A double-walled coffee pot needs a pouring spout that also closes the air gap between its walls. Positions are measured outwards from the pot's vertical axis and down from the outer wall's top plane.

- The outer wall ends in a half-round collar 58 mm out. It is half a cone with its axis in the top plane, narrowing outwards at 27° to that axis. Its outside radius there is 15.7 mm, its wall 0.61 mm.
- The inner wall, of 47.5 mm inside radius, is cut along a cylinder of 38 mm radius. The cylinder's axis runs crosswise in the top plane, 80.1 mm out.
- Both joints must be tight, and the outside smooth across the collar.
- Coffee up to 100 °C runs through; drops left after pouring should run back.
- Nothing may reach more than 100 mm out.
- 50,000 pieces a year; every wet surface must be open to a brush.

The spout carries on the collar's 27° cone as an open trough. A brush reaches all of it, and a press can form it from one flat blank without undercuts. The material is 304 stainless sheet, 0.61 mm like the collar, so the two edges heat evenly in welding.

At 58 mm out, the root steps inwards by one sheet thickness. It slips inside the collar while the outer faces stay flush for dressing. The inner end is trimmed to the given cylinder and meets the inner wall edge to edge.

The trough's floor rises about 13 mm from mouth to tip, so drops run back once the pot is upright. The tip has an inside radius of about 7 mm at its floor. It is cut at 24° to the vertical and ends about 74 mm out, well inside the limit.

The model, in CadQuery:

```python
"""Spout. The origin lies on the pot's axis at its foot, z is up and the spout points to -X.
The shell is the pot's outer wall, with its top plane at z = SHELL_TOP; the liner is the inner wall."""

from math import cos, radians, sin, tan
import cadquery as cq

BODY_R = 52.5
RIM = 195.5
SHEET = 0.61
SHELL_TOP = RIM - SHEET
SPOUT_ANGLE = 27
SPOUT_ROOT_R = 18.5
SPOUT_TIP_X = -70.5
TIP_RAKE = 24
SEAM_X, JOGGLE_L = -58, 1  # the spout is welded into the shell's collar here and dressed flush
MOUTH_X, MOUTH_R = -42.1, 38  # mitre between spout and liner
CONE_TIP_X, CONE_ROOT_X = -80, -35  # the cone before trimming
SPOUT_PLANE = cq.Plane.named("XZ", origin=(0, 0, SHELL_TOP))


def cone_at(x, inset):
    """The point (x, radius) of the spout's cone, inset below its outer face."""
    return x, SPOUT_ROOT_R + (x + BODY_R) * tan(radians(SPOUT_ANGLE)) - inset / cos(radians(SPOUT_ANGLE))


def spout_form(inset):
    """The spout's cone, inset below its outer face; a joggle of one sheet lets its root lie inside the collar."""
    start = SEAM_X - JOGGLE_L if inset else SEAM_X  # a square shoulder outside, a ramp inside
    return (
        cq.Workplane(SPOUT_PLANE)
        .polyline([(CONE_TIP_X, 0), (CONE_ROOT_X, 0), cone_at(CONE_ROOT_X, inset + SHEET), cone_at(SEAM_X, inset + SHEET),
                   cone_at(start, inset), cone_at(CONE_TIP_X, inset)])
        .close()
        .revolve(360, (0, 0, 0), (1, 0, 0))
    )


def trim_form():
    """The spout's side view: level top, mitre at the mouth and raked tip."""
    mouth_centre_x = MOUTH_X - MOUTH_R
    return (
        cq.Workplane(SPOUT_PLANE)
        .moveTo(SPOUT_TIP_X, 0)
        .lineTo(MOUTH_X, 0)
        .threePointArc(
            (mouth_centre_x + MOUTH_R * cos(radians(45)), -MOUTH_R * sin(radians(45))),
            (mouth_centre_x, -MOUTH_R),
        )
        .lineTo(SPOUT_TIP_X - MOUTH_R * tan(radians(TIP_RAKE)), -MOUTH_R)
        .close()
        .extrude(BODY_R, both=True)
    )


spout = spout_form(0).cut(spout_form(SHEET)).intersect(trim_form())

result = spout
```
